Four tubes join the rear of a photoresist pump, each through one of these fittings; at 1,500 pumps that makes 6,000 a year. Sizes are in mm from the face of the pump's PTFE block.

Inward, the block has a socket: M10x1 to a depth of 11, then a plain 8.3 bore from 13.1 to 17, where a 5.5x1.5 O-ring must seal.

Outward comes a 1/4 inch PFA tube, 6.35 outside and 3.95 inside. Its flared end, 6.22 inside and 7.5 long, is pushed over the fitting and seals on a 45° cone. The tube's 7/16-20 UNF nut stops 7 from the block, and the fitting's tip lies at 25. The fitting must be held still while the nut is turned. Neighbouring fittings stand 19 apart, with nuts 16.5 across.

Resist in PGMEA flows through at up to 172 kPa and 18 to 30 °C, and may touch no metal.

PFA stands PGMEA and, unlike PTFE, can be injection-moulded; 6,000 a year repay the tool.

The tail has an M10 x 1 thread and, at its end, a spigot 5.8 across for the O-ring. The ring fills a gap of (8.3 − 5.8)/2 = 1.25, so it is squeezed by 0.25/1.5 = 17%. It seals ahead of the thread, which stays dry. The tail is 16.8 long in a socket of 17, so the shoulder seats before the tip does. 

The nose is 6.3 across, 0.08 more than the flare, so the tube grips its side as well as sealing on the cone.

The bore is 3 at its narrowest, and its radius grows by 0.01 per mm toward both ends, so that a core pin can be drawn from each.

The body is 12 across and 7 long, which puts the nut's stop where it is asked. Two flats 11 apart take a spanner.

CAD program (FreeCAD, mm):

```python
"""Long fitting."""

import math
import FreeCAD as App
import Part
from FreeCAD import Vector

PITCH = {2: 0.4, 2.5: 0.45, 3: 0.5, 4: 0.7, 5: 0.8, 6: 1, 8: 1, 10: 1, 11.11: 1.27, 12: 1.5, 16: 1.5, 30: 1, 32: 1}  # fine from M8 on; 11.11 is 7/16-20 UNF
RELIEF = 1.6  # groove into which a thread runs out
PASSAGE = 3
PORT_D = 8.2
PORT_GROOVE = (5.8, 2)
TAIL_L = 16.8
TAIL_THREAD = 9.5
FLARE_D, FLARE_THREAD, NOSE_D, NOSE_L = 11.11, 9.5, 6.3, 8.5
BODY_D = 12
BODY_FLATS = 11
LONG_BODY = 7
CORE_DRAFT, RELIEF_R = 0.01, 0.6  # the slope of bore, nose and tail; the rounds in the tail's relief
RING_LEAD = (0.2, 0.6)  # a cone of 18 degrees leads the O-ring onto the tail's spigot, to ISO 3601-2
TUBE_BORE = 3.95


def outline(*corners):
    """A face through corners (u, v) or (u, v, radius)."""
    points = [Vector(c[0], 0, c[1]) for c in corners]
    bends = []
    for i, c in enumerate(corners):
        p = points[i]
        if len(c) == 3:  # a round in a square corner
            a = (points[i - 1] - p).normalize() * c[2]
            b = (points[(i + 1) % len(points)] - p).normalize() * c[2]
            bends.append([p + a, p + (a + b) * (1 - math.sqrt(0.5)), p + b])
        else:
            bends.append([p])
    edges = []
    for before, bend in zip(bends[-1:] + bends[:-1], bends):
        edges.append(Part.makeLine(before[-1], bend[0]))
        if len(bend) == 3:
            edges.append(Part.Arc(*bend).toShape())
    return Part.Face(Part.Wire(edges))


def turned(*corners):
    """A profile of (radius, z), revolved."""
    return outline(*corners).revolve(Vector(0, 0, 0), Vector(0, 0, 1), 360)


def slab(x0, x1, y0, y1, z0, z1):
    return Part.makeBox(abs(x1 - x0), abs(y1 - y0), abs(z1 - z0), Vector(min(x0, x1), min(y0, y1), min(z0, z1)))


def stud(d, shoulder, tip):
    """The profile of a male thread: relief groove, crest and chamfer."""
    root, way = round(d / 2 - 0.7 * PITCH[d], 1), math.copysign(1, tip - shoulder)
    return [(root, shoulder), (root, shoulder + way * RELIEF), (d / 2, shoulder + way * RELIEF), (d / 2, tip - way * (d / 2 - root)), (root, tip)]


def nose(tip):
    """The side and the 45 degree cone of the nose that a flared 1/4 inch PFA tube is pushed over, up to its tip."""
    r, bore = NOSE_D / 2, TUBE_BORE / 2
    return [(r + CORE_DRAFT * (NOSE_L + bore - r), tip - NOSE_L), (r, tip + bore - r), (bore, tip)]


body = LONG_BODY

thread, tip = body + FLARE_THREAD, body + FLARE_THREAD + NOSE_L
r, bore, plug, (spigot, length) = BODY_D / 2, PASSAGE / 2, PORT_D / 2, PORT_GROOVE
first, second, *tail = stud(10, 0, -TAIL_THREAD)
fitting = turned(
    (bore, body), (bore + CORE_DRAFT * (TAIL_L + body), -TAIL_L),
    (spigot / 2 - RING_LEAD[0], -TAIL_L), (spigot / 2, RING_LEAD[1] - TAIL_L), (spigot / 2, length - TAIL_L, 0.3),
    (plug - CORE_DRAFT * (TAIL_L - TAIL_THREAD), length - TAIL_L), (plug, -TAIL_THREAD), *tail[::-1], (*second, RELIEF_R), (*first, RELIEF_R),
    (r, 0), (r, body), (FLARE_D / 2, body), *stud(FLARE_D, body, thread)[-2:], *nose(tip), (bore + CORE_DRAFT * (tip - body), tip))
for s in (-1, 1):
    fitting = fitting.cut(slab(s * BODY_FLATS / 2, s * BODY_D, -r, r, 0, thread))

result = fitting
Part.show(result)
```
